Each throwing wheel of a ball launcher is driven by a small motor whose plain shaft is too thin to hold it. This part sits between the two.

- Datum: the motor's mounting face; distances run outward along the shaft.
- Shaft: 2.30 mm, round, smooth, tip at 12 mm.
- Wheel: a hexagonal pocket 7.16 mm across flats, from 11 to 18 mm. Its floor at 18 mm seats on the part's end, held by a central M3 screw that reaches 5 mm into the part.
- The motor's seat and screw heads fill the space up to 5.1 mm, except a circle 10 mm across; the seat itself ends at 2.5 mm.
- Torque: up to 10 mN m steady, about 50 mN m for an instant as a ball passes.
- Speed: 10,500 rpm, so it must run true.
- The wheel must come off for replacement.
- 40,000 a year, two per launcher.

The wheel's pocket asks for a hexagon, and brass bar comes as one, 7 mm across flats. Nothing has to be milled: the bar is sawn, and both ends are worked on a lathe. Free-cutting brass suits 40,000 small drilled and tapped pieces a year.

The part runs from 3.5 to 18 mm, 14.5 mm long, which leaves 1 mm to the motor's seat. The motor end is reamed to 2.28 mm, a press fit of 0.02 mm on the shaft, over about 7.5 mm. Even at a modest 50 MPa of grip it carries 0.15 x 50 x π x 2.3² / 2 x 7.5 = 470 N mm, nine times the ball's jolt. It needs no set screw, which would unbalance it at 10,500 rpm.

The wheel end is tapped M3, 5.8 mm deep, for the screw's 5 mm. The shaft's tip stops 6 mm from that end, just behind the thread. A 0.3 mm lead-in starts the shaft, and the bevelled ends find the wheel's pocket.

The model, in build123d:

```python
"""Shaft adapter. Hexagon bar: one end is pressed on the motor's shaft, the other is tapped M3.
Origin on the tapped end, 18 mm from the motor's mounting face; z points back toward the motor.
ADAPTER_FROM and ADAPTER_TO count the same way, but from the wheel's middle, 14 mm from that face."""

from build123d import *

ADAPTER_AF, ADAPTER_FROM, ADAPTER_TO, ADAPTER_BORE, ADAPTER_TAP_L = 7, -4, 10.5, 2.28, 5.8
ADAPTER_END_D, ADAPTER_TAP_DRILL, ADAPTER_DRILL_L, ADAPTER_LEAD_IN = 6.6, 2.5, 6.6, 0.3

length = ADAPTER_TO - ADAPTER_FROM
with BuildPart() as adapter:
    with BuildSketch():
        RegularPolygon(ADAPTER_AF / 2, 6, major_radius=False)
    extrude(amount=length)
    with BuildSketch(Plane.XZ):
        end, bore, drill = ADAPTER_END_D / 2, ADAPTER_BORE / 2, ADAPTER_TAP_DRILL / 2
        Polygon((bore + ADAPTER_LEAD_IN, length), (bore, length - ADAPTER_LEAD_IN), (bore, ADAPTER_DRILL_L + 0.05), (drill, ADAPTER_DRILL_L), (drill, ADAPTER_TAP_L), (1.5, ADAPTER_TAP_L), (1.5, 0),
                (end, 0), (end + 1, 1), (end + 1, length - 1), (end, length), align=None)
    revolve(axis=Axis.Z, mode=Mode.INTERSECT)

result = adapter.part
```
